A movable robot cell stands on this part. It joins four feet, the arm's column and the cabinet. Datum: column axis; x to the rear, y sideways.

- Column 200 × 200, welded on top at the datum, with gussets out to 210.
- Feet 200 × 150, hollow, 10 wall, welded below: x −1024 to −824 and 72 to 272, |y| 316 to 466.
- M10 floor anchors pass down inside the feet at x −986 and 230, y ±444.
- M8 screws from above: x −760, −330, 100 at y ±250; x −769 at y ±140; x 175 at y −200 and −60.
- M12 screws from above: x −720 and −250, y ±200, reaching 20 below the top face.
- Pallets stand at y ±475; pallet stops bear on the rear feet at x 272.
- The column brings 1.53 kN m of tilt at peak. Weight low down is welcome.
- Hands touch the rim. Dry hall. 20 a year.

Everything bolts or welds to one flat face, so I use one S235 plate, laser-cut, then drilled and tapped. A welded frame would weigh less, but weight is welcome here, and each thread would need its own pad.

The outline is 1300 × 940 mm with R8 corners. It covers the feet and stays 5 mm off each pallet.

Thickness is 20 mm. The M12 screws then have 20 mm of thread, and the plate adds about 190 kg at floor level. Sideways tilt puts 1530/0.782 = 1.96 kN on the feet. At the gussets' ends, 181 mm inboard of the feet's middle, that is 354 N m, or about 13 MPa over an assumed 400 mm strip. Tilt toward the front is worse: 1530/1.096 = 1.40 kN on the front feet, whose middle is 714 mm beyond the gusset's end. That is 1.0 kN m, or about 37 MPa over the same strip, a sixth of the plate's yield strength of 225 MPa. A 10 mm plate would bend eight times as far.

Ten M8 and four M12 threads go right through, so they need no depth control. Four 12 mm holes clear the anchors. All edges on both faces are broken 0.3 mm for hands and paint.

The model, in OpenSCAD:

```openscad
// Base plate.

$fn = 96;

EDGE_BREAK = 0.3;  // on all edges of both faces, the holes' too
BASE_FRONT = -1028;
BASE_REAR = 272;
BASE_WIDTH = 940;
BASE_PLATE = 20;
ANCHOR = 12;
ANCHOR_INSET = [42, 26];
BALLAST_AT = -485;
BALLAST_SCREWS = [470, 400];
WIDTH = 544;
SHEET = 2;
TUBE = 40;
RAIL_SCREWS = [-760, -330, 100];
PLATE_AT = -807;
PLATE_FOOT = 56;
PLATE_SCREWS = [-140, 140];
EARTH_BAR_AT = [175, -130];
EARTH_BAR_SCREWS = 140;
CORNER_RADIUS = 8;
eps = 0.01;

function corners(length, width, middle = [0, 0]) =
    [for (i = [-1, 1], k = [-1, 1]) middle + [i * length / 2, k * width / 2]];

function about(size, middle = 0) = [middle - size / 2, middle + size / 2];

RAIL_Y = WIDTH / 2 - SHEET - TUBE / 2;
BASE_MIDDLE = [(BASE_FRONT + BASE_REAR) / 2, 0];

rail_spots = [for (x = RAIL_SCREWS, side = [1, -1]) [x, side * RAIL_Y]];
earth_bar_spots = [for (y = about(EARTH_BAR_SCREWS, EARTH_BAR_AT[1])) [EARTH_BAR_AT[0], y]];
plate_spots = [for (y = PLATE_SCREWS) [PLATE_AT + PLATE_FOOT - 18, y]];
ballast_spots = corners(BALLAST_SCREWS[0], BALLAST_SCREWS[1], [BALLAST_AT, 0]);
anchor_spots = corners(BASE_REAR - BASE_FRONT - 2 * ANCHOR_INSET[0],
                       BASE_WIDTH - 2 * ANCHOR_INSET[1], BASE_MIDDLE);

// Round through holes, chamfered at both faces.
module holes(diameter, spots) {
    r = diameter / 2;
    mouth = r + EDGE_BREAK + eps;
    for (spot = spots)
        translate(spot)
            rotate_extrude()
                polygon([
                    [0, -eps],
                    [mouth, -eps],
                    [r, EDGE_BREAK],
                    [r, BASE_PLATE - EDGE_BREAK],
                    [mouth, BASE_PLATE + eps],
                    [0, BASE_PLATE + eps]
                ]);
}

// Rounded plate with both outer edges chamfered.
module blank() {
    hull()
        for (spot = corners(BASE_REAR - BASE_FRONT - 2 * CORNER_RADIUS,
                            BASE_WIDTH - 2 * CORNER_RADIUS, BASE_MIDDLE))
            translate(spot) {
                cylinder(r = CORNER_RADIUS - EDGE_BREAK, h = BASE_PLATE);
                translate([0, 0, EDGE_BREAK])
                    cylinder(r = CORNER_RADIUS, h = BASE_PLATE - 2 * EDGE_BREAK);
            }
}

difference() {
    blank();
    holes(ANCHOR, anchor_spots);
    // The base plate's tapped holes, by thread.
    holes(8, concat(rail_spots, earth_bar_spots, plate_spots));
    holes(12, ballast_spots);
}
```
